Just before a small air piston lands on the steel rim of its stop screw, a cushion must take up 0.002 J within the last 0.4 mm of travel, then let the steel carry the rest. It sits in a hole in the screw's tip, 2.4 mm in diameter and 3.5 mm deep, which widens to 2.8 mm over the lowest 1.1 mm. It must stay there without glue through frequent blows, in slightly oily air at 0 to 60 °C. Some 10,000 are needed a year.

Polyurethane stands repeated blows and oil, and it can be injection moulded in quantity, so I use TPU of about 90 Shore A.

The total length is 3.9 mm in a 3.5 mm hole, which leaves 0.4 mm standing out. I estimate 15 N to press it flush, which absorbs ½ × 15 × 0.0004 = 0.003 J, one and a half times what is asked. Hardness and force are to be tested together.

The pillar is 2.1 mm across in a 2.4 mm hole. Rubber keeps its volume, so it needs this 0.15 mm all round to bulge into; a pillar that filled the hole would be almost rigid. A draft of 0.5° frees it from the mould.

The foot is 2.85 mm across and 1 mm thick. It is squeezed through the 2.4 mm hole and springs out into the wider part, where it holds with a slight press. Its leading edge is tapered for that entry.

The model, in CadQuery:

```python
"""Stop pad. Its shoulder is z = 0, its foot points up."""

import math

import cadquery as cq

EDGE = 0.3  # broken edges and lead-ins
PAD_D, PAD_PROUD, PAD_DRAFT = 2.1, 0.4, 0.5
PAD_FOOT_D, PAD_FOOT_L = 2.85, 1  # the foot springs into an undercut and stands on the seat's floor
PAD_SEAT_DEPTH = 3.5

foot = PAD_FOOT_D / 2
tip_z = PAD_FOOT_L - PAD_SEAT_DEPTH - PAD_PROUD
tip = PAD_D / 2 + tip_z * math.tan(math.radians(PAD_DRAFT))

pad = (
    cq.Workplane("XZ")
    .polyline(
        [
            (0, tip_z),
            (tip, tip_z),
            (PAD_D / 2, 0),
            (foot, 0),
            (foot, PAD_FOOT_L / 2),
            (foot - EDGE, PAD_FOOT_L),
            (0, PAD_FOOT_L),
        ]
    )
    .close()
    .revolve(360, (0, 0), (0, 1))
)

result = pad
```
